This post holds the wrist servo of a small classroom gripper. Heights are from the table, on which it stands.

- Servo: case 40.5 x 20.2 mm, long side upright, shaft pointing forward, 97 mm up and 10.2 mm from the case's upper end. Its ears, 55.2 mm long overall, lie against the back of the post. Four M3 countersunk screws with 6.7 mm heads hold them, on 10 x 49.5 mm about the middle of the case.
- Base board: 18 mm thick, butts against the back of the post. Two 3 mm countersunk wood screws enter its end at 9 mm height, 7.5 mm either side of the post's middle. The board's own middle lies 12 mm to the right of that, seen from the front.
- Load: the hand and its payload bend the post forward with 0.25 N m.
- Dry room, children's hands, 10 a year.

The servo passes through the post, so the window decides the strength. I make it 20.7 x 41 mm, a loose fit on the case, with 2 mm corners for a 3 mm cutter. The post is 36 mm wide, which leaves 7.65 mm of wood on each side. In 6 mm plywood those two strips have a section modulus of 15.3 x 36 / 6 = 92 mm³, so 0.25 N m gives 2.7 MPa. That is low for birch.

The height of 129 mm leaves about 14 mm of wood above the upper countersinks. The top corners have a 12 mm radius, and all outline edges are rounded to 1 mm for the hands.

Routing suits it because outline, window and countersinks come from one set-up with the front face up. The back edge of the window is rounded too, since the servo enters from there.

CAD program (FreeCAD, mm):

```python
"""Upright, lying on its back: Y is the height above the table, and the front face is at Z = PLY."""

import FreeCAD as App
import Part
from FreeCAD import Vector

PLY = 6
EDGE_R = 1  # every outline is rounded on both faces
INSIDE_R = 2  # inside corners leave room for a 3 mm router cutter
M3_HOLE, M3_SINK = 3.4, 6.8  # for ISO 10642
SERVO_L = 40.5
SERVO_SHAFT = 10.2  # from the near end of the case
SERVO_MID = SERVO_SHAFT - SERVO_L / 2
EAR_PITCH = (10, 49.5)
EAR_HOLES = [(i * EAR_PITCH[0] / 2, SERVO_MID + j * EAR_PITCH[1] / 2) for j in (1, -1) for i in (-1, 1)]
BASE_T = 18
UPRIGHT_W, UPRIGHT_H, UPRIGHT_R = 36, 129, 12
WRIST_Z = 97
WINDOW = (20.7, 41)
FOOT_SCREWS = [(-7.5, BASE_T / 2), (7.5, BASE_T / 2)]
FOOT_HOLE = 3.2
FOOT_SINK = 6.2
TOL = 1e-3


def upright_edges(shape):
    """The edges that run through the thickness of the plywood."""
    return [e for e in shape.Edges if abs(e.CenterOfMass.z - PLY / 2) < TOL]


def routed(blank):
    """A plywood blank, its edges rounded."""
    levels = [e for e in blank.Edges if e.CenterOfMass.z < TOL or e.CenterOfMass.z > PLY - TOL]
    return blank.makeFillet(EDGE_R, levels)


def countersink_hole(x, y, hole, sink):
    """Cutters for a through hole with a 90 degree countersink in the front face."""
    return [
        Part.makeCylinder(hole / 2, PLY + 2, Vector(x, y, -1)),
        Part.makeCone(sink / 2, 0, sink / 2, Vector(x, y, PLY), Vector(0, 0, -1)),
    ]


UPRIGHT_BOLTS = [(x, WRIST_Z + y) for x, y in EAR_HOLES]

blank = Part.makeBox(UPRIGHT_W, UPRIGHT_H, PLY, Vector(-UPRIGHT_W / 2, 0, 0))
blank = blank.makeFillet(UPRIGHT_R, [e for e in upright_edges(blank) if e.CenterOfMass.y > UPRIGHT_H - TOL])
blank = blank.makeFillet(INSIDE_R, [e for e in upright_edges(blank) if e.CenterOfMass.y < TOL])
upright = routed(blank)

# takes a standard servo case
window_y = WRIST_Z + SERVO_MID
window = Part.makeBox(WINDOW[0], WINDOW[1], PLY + 2, Vector(-WINDOW[0] / 2, window_y - WINDOW[1] / 2, -1))
window = window.makeFillet(INSIDE_R, upright_edges(window))
upright = upright.cut(window)

window_rim = [
    e
    for e in upright.Edges
    if abs(e.CenterOfMass.z) < TOL
    and abs(e.CenterOfMass.x) < WINDOW[0] / 2 + TOL
    and abs(e.CenterOfMass.y - window_y) < WINDOW[1] / 2 + TOL
]
upright = upright.makeFillet(EDGE_R, window_rim)  # leads the servo in

for x, y in UPRIGHT_BOLTS:
    for cutter in countersink_hole(x, y, M3_HOLE, M3_SINK):
        upright = upright.cut(cutter)
for x, y in FOOT_SCREWS:
    for cutter in countersink_hole(x, y, FOOT_HOLE, FOOT_SINK):
        upright = upright.cut(cutter)

result = upright
Part.show(result)
```
